A drone's battery slides in from the nose, and this piece holds it. Millimetres: x forward from a plane 2 ahead of the motor bases, y left, z up.

- Battery: 86 long, 188 wide, 45 high, corners 10, rear face at x -34, 1.1 kg. A 5 g landing pushes it aft with 54 N. Its plug must carry no weight, and it must go in one way up. Its XT90 socket floats 1.2 each way. A groove for a key runs along its left side at z 10, 5.8 wide and 2.9 deep.
- Power board: 170 x 44 x 2, front face at x -38, six M2.5 screws at y 0 and ±80.5, z ±17.5. It comes out forward.
- Bond to both body skins between x -53 and the nose seam. The seam is at x -28 within y ±55 and runs to x -4 at y ±106.
- Fill the skins' slots at x -68 to -4, y ±102.5 to ±111.5.
- Centre a removable nose cone, wall 1, and carry its foam tape, 3 x 1.5.
- Two turning latches at x -37, top and bottom: M3, with 5 x 6 ball plungers 6.3 behind.
- Keel tabs: y ±98, 1.5 thick, 24 high.
- All threads are brass inserts, melted in: M3 4 x 5, M2.5 3.5 x 4, M2 3 x 3. Six M2 are for accessories: on top at x -33, y ±14.5 and at x -48, y ±11, and one in each flat side at x -9, z -20.

So many features meet here that separate pieces would need aligning and gluing. Sintered PA12 makes them as one, with no tool to pay for.

A bulkhead 1.5 thick stops the battery at its two ends, on strips about 8 wide beside the board's opening; 54 N there is little. A sleeve with 1 wall runs forward to x 14, past the middle of the pack at x 9, so the pack cannot tip out of its play. Low ribs centre it with 0.6 of play a side, and they ramp down over the last 12, from x 2 on, for easy entry. On that ramp the pack can still tilt, until its rear meets the ribs 0.6 off centre; its socket floats twice as far, so the plug carries no weight. A key on the left side lets it in one way up only.

The board sits in a well behind the sleeve. The sleeve's opening is larger than the board, so the board passes out through it.

Ahead of the seam a spigot fits the cone with 0.3 clear. The tape lies in its groove behind a bead, which keeps the cone's rim from peeling it. Slots in the bulkhead take the keel tabs and so square up the keels.

CAD program (FreeCAD, mm):

```python
"""Battery guide. A bulkhead with a collar bonded to both shells, the cheeks beside the nose, a spigot that centres the nose cone and carries its gasket,
the sleeve in which the battery slides, and behind that a well for the power board, which goes in and out through the sleeve."""

import math
import FreeCAD as App
import Part
from FreeCAD import Vector

TAIL_X = -603  # the ground when it stands: tail, wingtips and feet end here
SKIN = 0.4
EDGE = 0.7  # half the thickness of every trailing edge
BOND = 0.1  # glue line
SKIN_BOND = 0.15  # glue line on a formed skin's free side and rim
BONDED = SKIN + SKIN_BOND
DRAFT = math.tan(math.radians(3))
ROOT_Y, KINK_Y = 108, 330
NOSE_DROOP, BROW_X, SHOULDER_X = 7, -4, -63
HINGE_ROOT_X, HINGE_SWEEP = -294, 8.5
WING_ROWS = {
    ROOT_Y: (-6, SHOULDER_X, -472, (31, 37, 35, 26, 16, 5.5), (24, 25, 23, 20, 16, 9)),
    KINK_Y: (14, -55, -448, (20, 24, 19.5, 12, 5.5, 2.4), (16, 18, 17.5, 15, 11, 6)),
}
BODY_ROWS = {
    0: (65, SHOULDER_X, TAIL_X, (53, 56, 52, 41, 30, 10), (42, 46, 44, 37, 29, 10)),
    27: (62.5, SHOULDER_X, -570, (50.5, 53.5, 49, 38, 26.5, 9), (40, 44, 41.5, 34, 26, 9.5)),
    54: (60, SHOULDER_X, -537.5, (44, 48, 44, 34, 23, 8), (35, 38, 36, 29.5, 23, 9.2)),
    81: (57.5, SHOULDER_X, -505, (35.5, 40.5, 38, 29, 19.5, 6.5), (28, 30, 28.5, 24, 19.5, 9)),
    ROOT_Y: (55, *WING_ROWS[ROOT_Y][1:]),
}
BROW = {0: (44, 38), 27: (40.5, 35), 54: (37, 32), 81: (33.5, 29), ROOT_Y: (30, 26)}  # heights at BROW_X, above and below
KEEL_Y = 98
KEEL_T = 1.5
KEEL_TAB = 24
WALL = 1.0  # sintered covers
FRAME_WALL = 1.2
SEAM = 0.3
GASKET = 1.0
NOSE_SEAM = [(BROW_X, 113), (BROW_X, 106), (-28, 55), (-28, -55), (BROW_X, -106), (BROW_X, -113)]
CHEEK, CHEEK_R = (-68, BROW_X, 102.5, 111.5), 4.2  # the sharp step beside the nose is let into the skins
BODY_INSERTS = [(x, s * y) for x, y in ((-33, 14.5), (-48, 11)) for s in (-1, 1)]  # blind threads for accessories
CHEEK_INSERT = (-9, -20)
SPIGOT = (2.5, 7.5, 8.5, 11)  # ahead of the seam: the gasket's groove, the bead that guards it, the ramp, and the end
LATCH_X = -37
LATCH_LIFT = 0.4
DETENT_R = 6.3
DETENT_D = 5
DETENT_LENGTH = 6
BATTERY, BATTERY_R, BATTERY_BACK, BATTERY_PLAY = (86, 188, 45), 10, -34, 1
GUIDE_RIB_YS, GUIDE_RIB_W, GUIDE_RIB_PLAY, GUIDE_RAMP, BATTERY_KEY = (-77, -26, 26, 77), 3, 0.6, 12, (10, 4, 2)  # the key's height, width and depth
WELL_PLAY = 0.5
BULKHEAD_T, COLLAR_BACK, SLEEVE_FRONT = 1.5, -53, 14
BOARD = (170, 44)
BOARD_T = 2.0
BOARD_R = 5
BOARD_X = BATTERY_BACK - 4
BOARD_BOSS = 6
BOARD_SCREWS = [(u, v) for u in (-80.5, 0, 80.5) for v in (-17.5, 17.5)]


def spot(at, z_dir, x_dir):
    z_dir, x_dir = Vector(*z_dir), Vector(*x_dir)
    return App.Placement(Vector(*at), App.Rotation(x_dir, z_dir.cross(x_dir), z_dir, "ZXY"))


def placed(shape, place):
    return shape.transformed(place.toMatrix())


def block(x0, x1, y0, y1, z0, z1):
    return Part.makeBox(x1 - x0, y1 - y0, abs(z1 - z0), Vector(x0, y0, min(z0, z1)))


def rod(d, z0, z1, x=0, y=0):
    return Part.makeCylinder(d / 2, abs(z1 - z0), Vector(x, y, min(z0, z1)))


def corners(x0, x1, y0, y1):
    return [(x0, y0), (x1, y0), (x1, y1), (x0, y1)]


def grown(points, by):
    """The polygon with every side moved out by so much."""
    ring = [Vector(p[0], p[1], 0) for p in points]
    turn = math.copysign(1, sum(a.cross(b).z for a, b in zip(ring, ring[1:] + ring[:1])))
    normals = [(b - a).normalize().cross(Vector(0, 0, turn)) for a, b in zip(ring, ring[1:] + ring[:1])]
    return [p + (m + n) * (by / (1 + m.dot(n))) for p, m, n in zip(ring, normals[-1:] + normals, normals)]


def outline(points, radius=0, grow=0):
    """A flat face through the corners, each rounded by its own third number or by radius."""
    ring = grown(points, grow)
    runs = []
    for a, b, c, given in zip(ring[-1:] + ring, ring, ring[1:] + ring[:1], points):
        r = given[2] if len(given) > 2 else radius
        if not r:
            runs.append((b,))
            continue
        u, v = (a - b).normalize(), (c - b).normalize()
        half = math.acos(u.dot(v)) / 2
        reach = r / math.tan(half)
        runs.append((b + u * reach, b + (u + v).normalize() * (r / math.sin(half) - r), b + v * reach))
    edges = []
    for this, after in zip(runs, runs[1:] + runs[:1]):
        if len(this) > 1:
            edges.append(Part.Arc(*this).toShape())
        if (after[0] - this[-1]).Length > 1e-6:
            edges.append(Part.makeLine(this[-1], after[0]))
    return Part.Face(Part.Wire(edges))


def prism(face, z0, z1):
    return face.translated(Vector(0, 0, z0)).extrude(Vector(0, 0, z1 - z0))


def loft(sections, ruled=False):
    return Part.makeLoft(sections, True, ruled, False, 8)


def first(edge):
    return edge.valueAt(edge.FirstParameter)


def last_point(edge):
    return edge.valueAt(edge.LastParameter)


def hinge_x(y):
    """Where the wing's rear wall meets the chord plane."""
    return HINGE_ROOT_X - (y - ROOT_Y) * math.tan(math.radians(HINGE_SWEEP))


def station(y, side, lean=0):
    """Gives the points of a half section at span y; a station that ends a moulding leans by its draft."""
    return lambda x, h: Vector(x, y + lean * DRAFT * h, side * h)


def wing_station(y, side, inset):
    return station(y - inset, side, -1) if y == ROOT_Y else station(y, side)


def run(at, x0, x1, heights, slope0, slope1):
    """A smooth run from x0 aft to x1 through evenly spaced heights."""
    h, n = heights, len(heights) - 1
    step = (x0 - x1) / n
    # rise per step at each height, for a cubic spline with continuous curvature
    m = [slope0 * step] + [0.0] * (n - 1) + [slope1 * step]
    for _ in range(60):
        for k in range(1, n):
            m[k] = (3 * (h[k + 1] - h[k - 1]) - m[k - 1] - m[k + 1]) / 4
    inner = [(k, 2 * h[k] - h[k + 1] + (2 * m[k] + m[k + 1]) / 3) for k in range(1, n)]
    poles = [(0, h[0]), (1 / 3, h[0] + m[0] / 3), *inner, (n - 1 / 3, h[n] - m[n] / 3), (n, h[n])]
    curve = Part.BSplineCurve()
    curve.buildFromPolesMultsKnots([at(x0 - t * step, v) for t, v in poles], [4] + [1] * (n - 1) + [4], [float(k) for k in range(n + 1)], False, 3)
    return curve.toShape()


def leading(at, x0, h0, x1, h1, slope):
    """The round nose of a section, from the leading edge to a shoulder that rises aft by slope."""
    reach = 0.55 * (x0 - x1)
    curve = Part.BezierCurve()
    curve.setPoles([at(x0, h0), at(x0, (h0 + h1) / 2), at(x1 + reach, h1 - slope * reach), at(x1, h1)])
    return curve.toShape()


def runs(at, row, side, inset, split_x, sweep=1):
    """The front, middle and rear runs of a half section."""
    front, shoulder, trailing, *both = row
    h = [max(v - inset, -inset / 4) for v in (*both[0 if side > 0 else -1], EDGE)]
    step, last = (shoulder - split_x) / 4, (split_x - trailing - inset) / 2
    rise = 1.7 * (h[1] - h[0]) / step
    fall = ((h[4] - h[3]) / step * last + (h[5] - h[4]) / last * step) / (step + last)
    return [leading(at, front - inset * sweep, -inset / 2, shoulder, h[0], rise), run(at, shoulder, split_x, h[:5], rise, fall),
            run(at, split_x, trailing + inset, h[4:], fall, 0.8 * (h[6] - h[5]) / last)]


def closed(at, side, edges, inset):
    """Shuts a half section by a drafted rear wall and the parting. A room reaches past the parting."""
    start, end, below = first(edges[0]), last_point(edges[-1]), -inset / 2
    foot = at(end.x - DRAFT * (side * end.z - below), below)
    return Part.Wire([*edges, Part.makeLine(end, foot), Part.makeLine(foot, start)])


def wing_half(side, inset=0):
    """The left wing panel above (side 1) or below (-1) the parting, out to the kink; with an inset, the room inside it."""
    sections = []
    for (y, row), sweep in zip(WING_ROWS.items(), (1, 1.1)):
        at = wing_station(y, side, inset)
        sections.append(closed(at, side, runs(at, row, side, inset, hinge_x(y), sweep), inset))
    return loft(sections, True)


def body_half(side, inset=0):
    """The left half of the centre body; it runs on past the nose's seam, where it is trimmed."""
    sections, past = [], 12
    for y, row in BODY_ROWS.items():
        at = wing_station(y, side, inset)
        _, middle, rear = runs(at, row, side, inset, hinge_x(ROOT_Y))
        shoulder = first(middle)
        brow = shoulder + (at(BROW_X, BROW[y][side < 0] - inset) - shoulder) * (1 + past / (BROW_X - SHOULDER_X))
        front = Part.makeLine(at(brow.x + DRAFT * side * brow.z, -inset / 2), brow)
        sections.append(closed(at, side, [front, Part.makeLine(brow, shoulder), middle, rear], inset))
    return loft(sections)


def mirrored(shape):
    return shape.mirror(Vector(0, 0, 0), Vector(0, 1, 0))


def both_sides(left):
    return left.fuse(mirrored(left))


def centre_half(side, inset=0):
    return both_sides(body_half(side, inset))


def airframe_half(side, inset=0):
    """The left of the body with the wing's root."""
    return body_half(side, inset).fuse([wing_half(side, inset)], 1e-3)


def trimmed(shape, at, normal):
    """What of the shape lies behind a plane."""
    beyond = Part.makeBox(400, 400, 200, Vector(-200, -200, 0))
    return shape.cut(placed(beyond, App.Placement(at, App.Rotation(Vector(0, 0, 1), normal))))


def nose(inset=0):
    """The drooped nose from the shoulder forward, with flat sides that lean like the body's."""
    sections = []
    for y, row in BODY_ROWS.items():
        edges = []
        for side, slope in ((1, 0.15), (-1, 0.03)):
            at, brow = station(y, side), BROW[y][side < 0] - inset
            edges += [leading(at, row[0] - inset, -side * NOSE_DROOP, BROW_X, brow, slope),
                      Part.makeLine(at(BROW_X, brow), at(SHOULDER_X, row[3 + (side < 0)][0] - inset))]
        rear = Part.makeLine(last_point(edges[1]), last_point(edges[3]))
        sections.append(Part.Wire([edges[0], edges[1], rear, edges[3], edges[2]]))
    left = loft(sections)
    for side in (1, -1):
        left = trimmed(left, Vector(0, ROOT_Y - inset - BOND, 0), Vector(0, 1, side * DRAFT))
    return both_sides(left)


def height(shape, x, y, side):
    """How far the shape reaches up (side 1) or down (-1) at a point."""
    plumb = Part.makeLine(Vector(x, y, -100), Vector(x, y, 100))
    return max(side * v.Z for v in shape.common(plumb).Vertexes)


BODY = {side: body_half(side) for side in (1, -1)}


def skin_z(x, y, side=1):
    """Height of the skin."""
    return side * height(BODY[side], x, max(abs(y), 0.01), side)


def on_skin(x, y, side=1, lift=0):
    """A place on the skin: z points out of it, x forward."""
    along = Vector(8, 0, skin_z(x + 4, y, side) - skin_z(x - 4, y, side))
    across = Vector(0, 8, skin_z(x, y + 4, side) - skin_z(x, y - 4, side))
    out = (along.cross(across) * side).normalize()
    return spot(Vector(x, y, skin_z(x, y, side)) + out * lift, out, along)


def within(shape, half, inset=BONDED):
    """What of the shape lies between the two shells."""
    above, below = (shape.common(block(-200, 200, -200, 200, 0, side * 100)).common(half(side, inset)) for side in (1, -1))
    return above.fuse(below)


BOARD_PLACE = spot((BOARD_X, 0, 0), (-1, 0, 0), (0, -1, 0))
LATCHES = [on_skin(LATCH_X, 0, side, LATCH_LIFT) for side in (1, -1)]
CHEEK_INSERTS = [spot((CHEEK_INSERT[0], s * (ROOT_Y + DRAFT * CHEEK_INSERT[1] - BOND), CHEEK_INSERT[1]), (0, s, -DRAFT), (1, 0, 0)) for s in (1, -1)]
LATCH_BOSS = corners(-DETENT_R - 3.6, 3.4, -3.4, 3.4)


def flush(x, y):
    """The place of an insert that shows in the upper skin."""
    return App.Placement(Vector(x, y, round(skin_z(x, y), 1) - 0.1), App.Rotation())


def ahead_of_seam(grow=0):
    return prism(outline([*NOSE_SEAM, (90, -113), (90, 113)], 0, grow), -70, 70)


def along_seam(x0, x1):
    """A band between two distances ahead of the nose's seam."""
    return ahead_of_seam().translated(Vector(x0, 0, 0)).cut(ahead_of_seam().translated(Vector(x1, 0, 0)))


def lead_in(x0, inset0, x1, inset1):
    """A solid between two distances ahead of the nose's seam, whose faces slope from one depth under the nose's skin to another."""
    (x_end, y_end), (x_kink, y_kink) = NOSE_SEAM[1:3]
    skin = nose()

    def section(y):
        x = x_kink + (x_end - x_kink) * max(y - y_kink, 0) / (y_end - y_kink)
        points = []
        for ahead, inset, side in ((x0, inset0, 1), (x1, inset1, 1), (x1, inset1, -1), (x0, inset0, -1)):
            h = height(skin, x + ahead, min(max(y, 0.01), y_end), side)
            points.append(Vector(x + ahead, y, side * (h - inset)))
        return Part.makePolygon(points + points[:1])

    left = loft([section(y_kink * k / 4) for k in range(5)]).fuse(loft([section(y_kink + (ROOT_Y - y_kink) * k / 4) for k in range(5)]))
    for side in (1, -1):
        left = trimmed(left, Vector(BROW_X + x0, ROOT_Y - inset0 - BOND, 0), Vector((inset1 - inset0) / (x1 - x0), 1, side * DRAFT))
    return both_sides(left)


def battery_room(x, grow, length):
    _, width, depth = BATTERY
    section = outline(corners(-width / 2, width / 2, -depth / 2, depth / 2), BATTERY_R + grow, grow)
    return placed(prism(section, 0, length), spot((x, 0, 0), (1, 0, 0), (0, 1, 0)))


def battery_key(grow):
    """Along the battery's left side; it goes in one way up only."""
    z, width, depth = BATTERY_KEY
    return block(BATTERY_BACK - grow, SLEEVE_FRONT + 5 * grow, BATTERY[1] / 2 - depth - grow, BATTERY[1] / 2 + BATTERY_PLAY + WALL / 2, z - width / 2 - grow, z + width / 2 + grow)


def guide_ribs():
    """They rise inside the sleeve's mouth and centre the battery, so that its weight never reaches the plug."""
    root = -BATTERY_PLAY - WALL / 2
    side_view = [(BATTERY_BACK, -GUIDE_RIB_PLAY), (SLEEVE_FRONT - GUIDE_RAMP, -GUIDE_RIB_PLAY), (SLEEVE_FRONT, -BATTERY_PLAY), (SLEEVE_FRONT, root), (BATTERY_BACK, root)]
    points = [Vector(x, -GUIDE_RIB_W / 2, z) for x, z in side_view]
    rib = Part.Face(Part.makePolygon(points + points[:1])).extrude(Vector(0, GUIDE_RIB_W, 0))
    centre, axis = Vector(0, 0, 0), Vector(1, 0, 0)
    return ([rib.translated(Vector(0, y, -BATTERY[2] / 2)).rotated(centre, axis, a) for a in (0, 180) for y in GUIDE_RIB_YS]
            + [rib.translated(Vector(0, 0, -BATTERY[1] / 2)).rotated(centre, axis, a).translated(Vector(0, 0, -BATTERY_KEY[0])) for a in (90, -90)])


def well(grow, z0):
    face = outline(corners(-BOARD[0] / 2, BOARD[0] / 2, -BOARD[1] / 2, BOARD[1] / 2), BOARD_R + grow, grow)
    return placed(prism(face, z0, BOARD_T + BOARD_BOSS), BOARD_PLACE)


def ear(u, v):
    foot = block(-3.25, 3.25, *sorted((0, math.copysign(5.5, v))), BOARD_T, BOARD_T + BOARD_BOSS)
    return placed(rod(6.5, BOARD_T, BOARD_T + BOARD_BOSS).fuse(foot).translated(Vector(u, v, 0)), BOARD_PLACE)


back, (groove, bead, ramp, end) = BATTERY_BACK - BULKHEAD_T, SPIGOT
slot = outline([(x, y, r) for (x, y), r in zip(corners(*CHEEK), (CHEEK_R - BOND, 0, 0, CHEEK_R - BOND))], grow=-SKIN_BOND)
cheeks = [prism(slot, 0, side * 40).common(airframe_half(side)).cut(airframe_half(side, 2 * WALL)).cut(ahead_of_seam()) for side in (1, -1)]
collar = block(COLLAR_BACK, BROW_X - 2, -120, 120, -70, 70)
slope = (GASKET - SEAM) / (end - ramp)
guard = nose(WALL + SEAM).common(along_seam(bead, end)).common(lead_in(bead - 2, WALL + SEAM - slope * (ramp - bead + 2), end + 2, WALL + GASKET + 2.4 * slope))
spigot = nose(WALL + SEAM).common(along_seam(-4, groove))
spigot = spigot.fuse(nose(WALL + GASKET).common(along_seam(groove - 0.5, bead + 0.5))).fuse(guard)
spigot = spigot.cut(nose(WALL + GASKET + WALL))

part = within(collar.cut(ahead_of_seam(SEAM)), centre_half)
part = part.cut([within(block(x0, x1, -120, 120, -70, 70), centre_half, BONDED + FRAME_WALL) for x0, x1 in ((COLLAR_BACK - 1, back), (BATTERY_BACK, 0))])
part = part.fuse(spigot)
part = part.fuse([*cheeks, *(mirrored(cheek) for cheek in cheeks)])
part = part.fuse([battery_room(back, BATTERY_PLAY + WALL, SLEEVE_FRONT - back), well(WELL_PLAY + 1.5, BOARD_X - back)])
part = part.cut([battery_room(BATTERY_BACK, BATTERY_PLAY, 90), well(WELL_PLAY, BOARD_X - BATTERY_BACK - 1)])
part = part.fuse([*guide_ribs(), battery_key(0), *(ear(u, v) for u, v in BOARD_SCREWS)])

window_x, window_l = (BATTERY_BACK + SLEEVE_FRONT) / 2 - 3, SLEEVE_FRONT - BATTERY_BACK - 20
window_z = BATTERY[2] / 2 + BATTERY_PLAY + WALL + 0.2
part = part.cut([prism(outline(corners(window_x - window_l / 2, window_x + window_l / 2, y - 21, y + 21), 5), -window_z, window_z) for y in (-52, 0, 52)])
part = part.cut([block(back, BATTERY_BACK, y - KEEL_T / 2 - BOND, y + KEEL_T / 2 + BOND, -KEEL_TAB / 2 - BOND, KEEL_TAB / 2 + BOND) for y in (KEEL_Y, -KEEL_Y)])

bosses = (prism(outline(LATCH_BOSS, 3.2), -3, 0), prism(outline(LATCH_BOSS, 4.2, 1.1), -7.5, -2.2))
part = part.fuse([placed(solid, place) for place in LATCHES for solid in bosses])
part = part.fuse([placed(rod(6, -6, -1.4), flush(*p)) for p in BODY_INSERTS] + [placed(rod(6, -4.6, -0.8), place) for place in CHEEK_INSERTS])
part = part.cut([placed(rod(3.5, BOARD_T, BOARD_T + BOARD_BOSS, *p), BOARD_PLACE) for p in BOARD_SCREWS])
part = part.cut([placed(rod(4, -6, 0), place) for place in LATCHES]
                + [placed(rod(DETENT_D + 2 * BOND, -DETENT_LENGTH - BOND, 0, -DETENT_R), place) for place in LATCHES])
part = part.cut([placed(rod(3, -5, 1), flush(*p)) for p in BODY_INSERTS] + [placed(rod(3, -3.6, 1), place) for place in CHEEK_INSERTS])

result = part.removeSplitter()
Part.show(result)
```
